At the highest point of a copper cooling manifold, a fitting must offer an upward ISO 228 G3/4 male port through which air is vented. It enters a vertical socket of 19.1 mm bore, 9 mm deep, with a 22.5 mm outside rim and a 12 mm waterway below its floor. Beneath that is a soft copper riser, 16 mm outside and 12 mm bore, which must not feel the 25 N m used to tighten the mating nut. The nut seals on a flat washer. There is 50 mm of height above the socket's mouth. Flow is 3 l/min at up to 6.9 bar, and 1,000 fittings are needed a year.

A 25 N m torque would put 25,000 / 550 mm³ = 45 N/mm² of shear into the riser, and soft copper yields at about 35. A hexagon 32 mm across flats and 10 mm long therefore takes a second spanner.

The piece is turned from brass hexagon bar. Its 19 mm stem is 9.5 mm long in a 9 mm socket, so the hexagon stands 0.5 mm off the rim and brazing filler can be fed in. The threaded end is 12 mm long, a 3 mm undercut and 9 mm of thread, and the flat tip carries the washer.

The bore is 12 mm at the bottom, like the waterway, and opens through a drill's cone to 17 mm at the tip. Because it only widens upward, no ledge holds back air. The whole stands 22.5 mm above the socket.

CAD program (OpenSCAD, mm):

```openscad
// Top adapter, thread upward; z = 0 is the hexagon's upper face, 10.5 mm above the socket's mouth.

$fn = 96;

HEADER_D = 22;
RISER_D = 16;
HEADER_WALL = 2.5;
BRANCH_WALL = 2;
HEADER_BORE = HEADER_D - 2 * HEADER_WALL;
RISER_BORE = RISER_D - 2 * BRANCH_WALL;
FEED_GAP = 0.5;  // between a socket's mouth and the hexagon over it, for the filler
EDGE = 0.4;  // chamfer on the stem's end
LEAD = 0.2;  // how far inside the flats the hexagon's turned faces end
POINT = 140;  // angle of a drill's point
G34_D = 26.44;
G34_UNDERCUT = 23.9;
STUD_L = 12;
UNDERCUT_L = 3;
BELL_DEPTH = 9;
TOP_AF = 32;
HEX_L = 10;
MOUTH_D = HEADER_BORE;
MOUTH_L = 17;
TOP_STEM_D = 19;
TOP_STEM_L = FEED_GAP + BELL_DEPTH;
EPS = 0.01;  // overlap between joined bodies and beyond cut faces

// A hexagon with its corners turned off at 30 degrees on both faces.
module hexagon(flats, start, end) {
    corner = flats / 2 / cos(30);
    face = flats / 2 - LEAD;
    rise = (corner - face) * tan(30);
    intersection() {
        translate([0, 0, start])
            cylinder(r = corner, h = end - start, $fn = 6);
        rotate_extrude()
            polygon([
                [0, start], [face, start], [2 * corner - face, start + 2 * rise],
                [2 * corner - face, end - 2 * rise], [face, end], [0, end]
            ]);
    }
}

// A male thread that stands on z = 0, chamfered down to its root.
module stud(d, undercut) {
    chamfer = (d - undercut) / 2;
    rotate_extrude()
        polygon([
            [0, -EPS], [undercut / 2, -EPS], [undercut / 2, UNDERCUT_L],
            [d / 2, UNDERCUT_L], [d / 2, STUD_L - chamfer],
            [undercut / 2, STUD_L], [0, STUD_L]
        ]);
}

// An adapter's bore, which widens toward the tip.
module waterway(d, back) {
    shoulder = STUD_L - MOUTH_L;
    tip = shoulder - MOUTH_D / 2 / tan(POINT / 2);
    translate([0, 0, -back - EPS])
        cylinder(d = d, h = back + STUD_L + 2 * EPS);
    rotate_extrude()
        polygon([
            [0, tip], [MOUTH_D / 2, shoulder],
            [MOUTH_D / 2, STUD_L + EPS], [0, STUD_L + EPS]
        ]);
}

back = HEX_L + TOP_STEM_L;

module stem() {
    translate([0, 0, -back])
        rotate_extrude()
            polygon([
                [0, 0], [TOP_STEM_D / 2 - EDGE, 0], [TOP_STEM_D / 2, EDGE],
                [TOP_STEM_D / 2, TOP_STEM_L + EPS], [0, TOP_STEM_L + EPS]
            ]);
}

difference() {
    union() {
        hexagon(TOP_AF, -HEX_L, 0);
        stud(G34_D, G34_UNDERCUT);
        stem();
    }
    waterway(RISER_BORE, back);
}
```
